In an air-driven gripper, an idler gear passes the piston's motion to a jaw. Each gripper uses two, so 1,000 are needed a year.

Measured from the gear's axis:
- A vertical rack on the piston rod has its pitch line 12 mm to one side; a horizontal rack under the jaw has its pitch line 12 mm above. Both are module 1, 20°, with teeth already thinned by 0.06 mm. Each mesh should have about 0.12 mm of backlash.
- The gear sits in a 26.5 mm bore, between walls 12.5 mm apart, and wants about 0.5 mm of end play.
- It slides in endways at assembly and must find both racks.
- It turns on a bought bronze bush, 10 x 14 x 10 mm, pressed in.

It swings 57° to and fro, 60 times a minute, in grease. Steady load is 247 N a mesh. Blows at the stops are estimated at up to 2.9 kN.

A pitch radius of 12 mm at module 1 gives 24 teeth and a tip circle of 26 mm, which just passes the 26.5 mm bore. The width is 12 mm, leaving the 0.5 mm of end play.

The blows, not the steady load, choose the steel: 16MnCr5, case hardened, has hard flanks over a tough core. The blank is turned and the teeth are hobbed. After hardening, the bore and faces are ground but the teeth are not, so they are thinned by 0.06 mm. With the rack's own 0.06 mm that makes the backlash asked for.

The 14 mm bore leaves a 3.75 mm rim under the tooth roots. Both ends of the teeth have a 1 mm chamfer, so the gear finds its two racks as it slides in.

CAD program (CadQuery, mm):

```python
"""Pinion, standing on end: its axis is z, with one face on z = 0. In the gripper this axis lies level."""

import math
import cadquery as cq

EDGE = 0.5  # lead-in at each end of the bore
MODULE = 1
TEETH = 24
PRESSURE_ANGLE = 20
BACKLASH = 0.06  # off the teeth of each pinion and each rack, which are hardened and not ground
PITCH = math.pi * MODULE
PITCH_R = MODULE * TEETH / 2
ADDENDUM, DEDENDUM = MODULE, 1.25 * MODULE
PINION_W = 12
TOOTH_LEAD = 1  # chamfer on the ends of the teeth, which slide into mesh
PINION_BUSH_OD = 14


def polar(r, angle):
    return (r * math.cos(angle), r * math.sin(angle))


def pinion_gap():
    """One involute tooth gap of the pinion, centred on +x."""
    alpha = math.radians(PRESSURE_ANGLE)
    base_r, root_r, out_r = PITCH_R * math.cos(alpha), PITCH_R - DEDENDUM, PITCH_R + 1.2 * ADDENDUM
    at_base = (PITCH / 4 + BACKLASH / 2) / PITCH_R - (math.tan(alpha) - alpha)
    rolls = [math.sqrt((out_r / base_r) ** 2 - 1) * k / 7 for k in range(1, 8)]
    flank = [polar(base_r * math.hypot(1, t), at_base + t - math.atan(t)) for t in rolls]
    opposite = [(x, -y) for x, y in reversed(flank)]
    root = polar(root_r, at_base)
    return (
        cq.Workplane("XY")
        .moveTo(*root)
        .lineTo(*flank[0])
        .spline(flank[1:], includeCurrent=True)
        .lineTo(*opposite[0])
        .spline(opposite[1:], includeCurrent=True)
        .lineTo(root[0], -root[1])
        .threePointArc((root_r, 0), root)
        .close()
        .extrude(PINION_W)
    )


gap = pinion_gap().val()
gaps = (
    cq.Workplane("XY")
    .polarArray(0, 180 / TEETH, 360, TEETH)
    .eachpoint(lambda loc: gap.moved(loc))
)

pinion = (
    cq.Workplane("XY")
    .circle(PITCH_R + ADDENDUM)
    .extrude(PINION_W)
    .edges("%CIRCLE")
    .chamfer(TOOTH_LEAD)
    .faces(">Z")
    .workplane()
    .hole(PINION_BUSH_OD)
    .edges("%CIRCLE")
    .edges(cq.selectors.RadiusNthSelector(0))
    .chamfer(EDGE)
    .cut(gaps)
)

result = pinion
```
